Two streams of refrigerant meet at the inlet of an evaporator: cold liquid from a capillary tube, and pulsed hot gas. One fitting must join both to the evaporator's upright tail. Heights are from the tail's upper end.

- Tail: stainless tube, bore 8.0; the fitting may enter by 7.
- Capillary: 2.0 outside, comes down on the axis and ends at -10, inside the tail.
- Hot-gas tube: 6.35 outside, 4.85 bore, arrives level at +6; its end lies 2 from the axis.
- The valve that feeds the hot gas has a 1.6 mm seat; the fitting must not throttle more than that.
- All three joints are torch brazed and need a gap of 0.05 to 0.1 per side.
- 25 bar, from -20 to +80 °C.
- 1,500 a year.

Copper brazes to copper and stainless tube alike and stays tough in the cold. The fitting is round but for one side hole, so it is turned from bar and cross-drilled.

A spigot of 7.9, 7 long, enters the tail, and a shoulder of 15 stops on its end. The body is 16 high. Its upper part is bored 2.1, which guides and seals the capillary over 6 mm. Below, the bore opens to 5, so that gas can flow down round the capillary: π/4 × (5² - 2²) = 16 mm², against 2 mm² in the valve's seat.

The side socket is 6.5 in bore and stops 2 from the axis. As the main bore has a radius of 2.5, the two break into each other in a slot about 3 wide. The shoulders left beside it stop the tube, 1 mm before it would touch the capillary.

CAD program (CadQuery, mm):

```python
"""Reducer."""

import cadquery as cq

COIL = 9.525
WALL = 0.75
SPIGOT = 7
CAPILLARY = 2
REDUCER_D, REDUCER_L, REDUCER_BORE, REDUCER_DEPTH, REDUCER_SIDE = 15, 16, 5, 9, (6.5, 2, 6)  # side hole: size, floor, height


def turned(outside, bore=0):
    """Revolves an outside of (diameter, z) points round a plain bore."""
    points = [(bore / 2, outside[0][1]), *((d / 2, z) for d, z in outside), (bore / 2, outside[-1][1])]
    return cq.Workplane("XZ").polyline(points).close().revolve(360, (0, 0, 0), (0, 1, 0))


REDUCER_OUTSIDE = [(COIL - 2 * WALL - 0.1, -SPIGOT), (COIL - 2 * WALL - 0.1, 0), (REDUCER_D, 0), (REDUCER_D, REDUCER_L)]

d, floor, z = REDUCER_SIDE
side_hole = cq.Workplane("YZ", origin=(floor, 0, z)).circle(d / 2).extrude(REDUCER_D)
reducer = (
    turned(REDUCER_OUTSIDE, CAPILLARY + 0.1)
    .cut(turned([(REDUCER_BORE, -SPIGOT), (REDUCER_BORE, REDUCER_DEPTH), (0.01, REDUCER_DEPTH + 0.3 * REDUCER_BORE)]))
    .cut(side_hole)
)

result = reducer
```
